Closes the bottom of a well that hangs under a vehicle's electrical bay.

- The well is a steel hollow section, 200 × 150 outside, 4 mm wall, outer corners R8. Its lower end is the datum plane; its centre is x = y = 0.
- A mounting rail lies on the floor, along x, held by two M4 screws at (±55, 0). With its control modules it weighs about 1.5 kg.
- Room: 15 mm below the datum plane, where caster wheels swing past, and 14 mm outside the section in x.
- Spray from wheels; the bay must stay IP54.
- 100 a year.

The load is trivial; sealing and threads decide this piece. It is a flat plate, laser cut from 6 mm S355, which welds to the well without trouble.

It measures 208 × 158, so it stands out 4 mm all round the section. That ledge takes a continuous fillet weld from outside, with no edge to prepare. Its corners are R12, parallel to the section's R8, so the ledge stays even round them.

At 6 mm thick it leaves 9 mm over the wheels, and the M4 threads have one and a half diameters of steel. Both threads go right through; the rail's screws carry a sealing patch to close them.

CAD program (build123d, mm):

```python
"""Well floor."""

from build123d import *

WALL = 6  # thickness of the floor
WELL_CORNER = 8
BAY_WELL = (200, 150)
BAY_WELL_AT = (0, 370)
FLOOR_LAND = 4
WELL_DEVICES = {"Rail": ([(*BAY_WELL_AT, 0)], (55, 0))}
SIDES = (-1, 1)
DOWN = (Align.CENTER, Align.CENTER, Align.MAX)
CUT = Mode.SUBTRACT


def drill(places, d, depth):
    with Locations(*places):
        Cylinder(d / 2, depth, align=DOWN, mode=CUT)


def plan(place):
    return place.position.X, place.position.Y


def device_points(devices):
    return [plan(Pos(x, y) * Rot(0, 0, turn) * Pos(s * dx, s * dy)) for places, (dx, dy) in devices.values() for x, y, turn in places for s in SIDES]


def level(points, z):
    return [Pos(x, y, z) for x, y in points]


def well_section(size, inset):
    with BuildSketch() as section:
        RectangleRounded(size[0] - 2 * inset, size[1] - 2 * inset, WELL_CORNER - inset)
    return section.sketch


with BuildPart() as floor:
    extrude(well_section(BAY_WELL, -FLOOR_LAND), -WALL)
    drill(level([(x - BAY_WELL_AT[0], y - BAY_WELL_AT[1]) for x, y in device_points(WELL_DEVICES)], 0), 4, WALL)

result = floor.part
```
